Needed 400,000 times a year: the wheel that turns a toy quadcopter's rotor at up to 4,300 rpm and 10 mN·m, driven without grease by a plastic pinion of 9 teeth, module 0.3, 20 degrees, profile shift +0.4, on a centre distance of 13.95 mm for a ratio of 9.33. With z = 0 on the shaft's 3.2 mm head, the wheel is pushed down over a 1.97 mm journal and must grip a knurled seat, 2.1 mm across and 3 mm long, at the bottom; the pinion spans z = -0.9 to 2.6. The rotor's lift of 0.5 N passes from the wheel through a 0.3 mm washer, 4.5 mm across, to a bush face at z = 3.6, with 0.2 mm of play to be left; nothing may reach beyond a radius of 13 mm, and cooling air has to pass through.

The ratio fixes 84 teeth, and a shift of -0.4 matches the pinion's and keeps the centre distance. The wheel comes to 25.6 mm across. Tooth force is 10 mN·m / 12.6 mm = 0.8 N, so a 2 mm face is ample, and 0.13 mm thinner teeth give the dry mesh its backlash.

Acetal runs dry against another plastic and is springy enough for a press fit. Injection moulding gives finished teeth at this number.

The bore is 2.06 mm: it slides over the journal and stretches by 2% on the seat, with a lead-in at the bottom. The hub is 5 mm across, to back the washer, and 3.1 mm long, which leaves the 0.2 mm of play. Between hub and rim the web is only 0.9 mm thick, with five 5.6 mm holes for air and lightness.

CAD program (CadQuery, mm):

```python
"""Spur gear."""

import math
import cadquery as cq

DRAFT = 2
MODULE = 0.3
GEAR_TEETH = 84
SHIFT = 0.4
DEDENDUM = 1.4
BACKLASH = 0.13
GEAR_FACE = 2
GEAR_HUB_D = 5
GEAR_HUB_L = 3.1
GEAR_WEB = 0.9
SEAT_D = 2.1
GEAR_PRESS = 0.04


def tan(degrees):
    return math.tan(math.radians(degrees))


def polar(r, degrees):
    return r * math.cos(math.radians(degrees)), r * math.sin(math.radians(degrees))


def pin(d, z0, z1, draft):
    """A round post or core of diameter d at z0 that narrows toward z1."""
    way = cq.Vector(0, 0, 1 if z1 > z0 else -1)
    height = abs(z1 - z0)
    return cq.Workplane(obj=cq.Solid.makeCone(d / 2, d / 2 - height * tan(draft), height, cq.Vector(0, 0, z0), way))


def involute_teeth(teeth, shift, backlash):
    """A spur gear's outline, 20 degrees, with a tooth on +x."""
    pitch, pressure = MODULE * teeth / 2, math.radians(20)
    base, tip, root = pitch * math.cos(pressure), pitch + MODULE * (1 + shift), pitch - MODULE * (DEDENDUM - shift)
    involute = lambda a: math.tan(a) - a
    thick = MODULE * (math.pi / 2 + 2 * shift * math.tan(pressure)) - backlash
    half = lambda r: math.degrees(thick / (2 * pitch) + involute(pressure) - involute(math.acos(min(base / r, 1))))
    radii = [root + (tip - root) * k for k in (0, 0.4, 1)]
    outline = cq.Workplane("XY")
    for k in range(teeth):
        at = 360 * k / teeth
        rise, fall = ([polar(r, at + side * half(r)) for r in radii[::-side]] for side in (-1, 1))
        outline = outline.lineTo(*rise[0]) if k else outline.moveTo(*rise[0])
        outline = outline.threePointArc(*rise[1:]).lineTo(*fall[0]).threePointArc(*fall[1:])
    return outline.close()


rim = MODULE * GEAR_TEETH / 2 - 1.5
gear = (
    involute_teeth(GEAR_TEETH, -SHIFT, BACKLASH)
    .extrude(GEAR_FACE)
    .cut(pin(2 * rim, GEAR_FACE, GEAR_WEB, draft=DRAFT))
    .union(cq.Workplane("XY").circle(GEAR_HUB_D / 2).extrude(GEAR_HUB_L))
    .cut(cq.Workplane("XY").polarArray(6.6, 0, 360, 5).circle(2.8).extrude(GEAR_HUB_L))
    .cut(cq.Workplane("XY").circle((SEAT_D - GEAR_PRESS) / 2).extrude(GEAR_HUB_L))
    .cut(pin(SEAT_D + 0.4, 0, 0.3, draft=40))
)

result = gear
```
